A small toy robot rests its tail on one free wheel, and that wheel is yours. Its axle lies 11 mm above the floor. The axle is a fixed ABS post, 6.7 mm across at the right-hand body face and 6.5 mm at the left; it is thinnest, 6.4 mm, about 5 mm left of the centre plane. The wheel sits between two body faces, 9.4 mm either side of the centre plane, in a round pocket 23.4 mm across.

It carries about 1 N while the robot drives at 0.34 m/s, and must turn rather than skid, even on polished floors where friction is only about 0.2. When the robot turns on the spot, the wheel is dragged sideways. It also has to survive a 0.8 m fall of the 0.41 kg robot. It gets no oil. Quantity: 100,000 a year.

Acetal runs dry on an ABS post with low friction, so the wheel is injection moulded in it and needs no bush. With friction of about 0.25 at a radius of 3.25 mm, the floor must supply only 0.25 x 3.25 / 11 = 0.07 to turn it, well under 0.2.

The diameter is 22 mm, from the axle height, which leaves 0.7 mm all round in the pocket. At 18 mm wide it has 0.8 mm of end play. The bore tapers from 7.2 mm at the ends to 7.0 mm in the middle, which is 0.5 to 0.7 mm wider than the post.

A solid roller would sink and cool slowly. This one has a 1.9 mm rim and a 10.6 mm hub joined by four 1.4 mm webs set tangent to the hub. All faces draft both ways from the middle, where the mould parts. The tread's edges are rounded by 0.6 mm for sideways dragging. The gate goes on the hub's end, so that no stub stands on the tread.

CAD program (CadQuery, mm):

```python
"""Tail wheel. Axis z, drafted both ways from its middle."""

import math
import cadquery as cq

ROLLER_D = 22
ROLLER_W = 18
DRAFT = 0.6
ROLLER_BORE = 7
ROLLER_HUB_D = 10.6
ROLLER_WALL = 1.9
ROLLER_WEB = 1.4


def slope(degrees):
    return math.tan(math.radians(degrees))


hub, rim = ROLLER_HUB_D / 2, ROLLER_D / 2 - ROLLER_WALL
half = ROLLER_W / 2
narrowing = half * slope(DRAFT)


def pocket_outline(z, inset):
    """Opening between two webs, hub and rim, drawn in by inset."""
    inner, outer = hub + inset, rim - inset
    x = hub - 0.3 + inset
    y = ROLLER_WEB + 0.3 - hub + inset
    start = (math.sqrt(inner**2 - y**2), y)
    return (
        cq.Workplane("XY", origin=(0, 0, z))
        .moveTo(*start)
        .lineTo(math.sqrt(outer**2 - y**2), y)
        .threePointArc((outer, 0), (x, math.sqrt(outer**2 - x**2)))
        .lineTo(x, math.sqrt(inner**2 - x**2))
        .threePointArc((inner, 0), start)
        .close()
        .val()
    )


roller = (
    cq.Workplane(obj=cq.Solid.makeCone(ROLLER_D / 2, ROLLER_D / 2 - narrowing, half))
    .faces(">Z")
    .edges()
    .fillet(0.6)
)

bore = ROLLER_BORE / 2 + 0.1
roller = roller.cut(cq.Workplane(obj=cq.Solid.makeCone(bore - narrowing, bore, half)))

pocket = cq.Workplane(
    obj=cq.Solid.makeLoft([pocket_outline(0, narrowing), pocket_outline(half, 0)])
)
for i in range(4):
    roller = roller.cut(pocket.rotate((0, 0, 0), (0, 0, 1), 90 * i))

result = roller.mirror("XY", union=True)
```
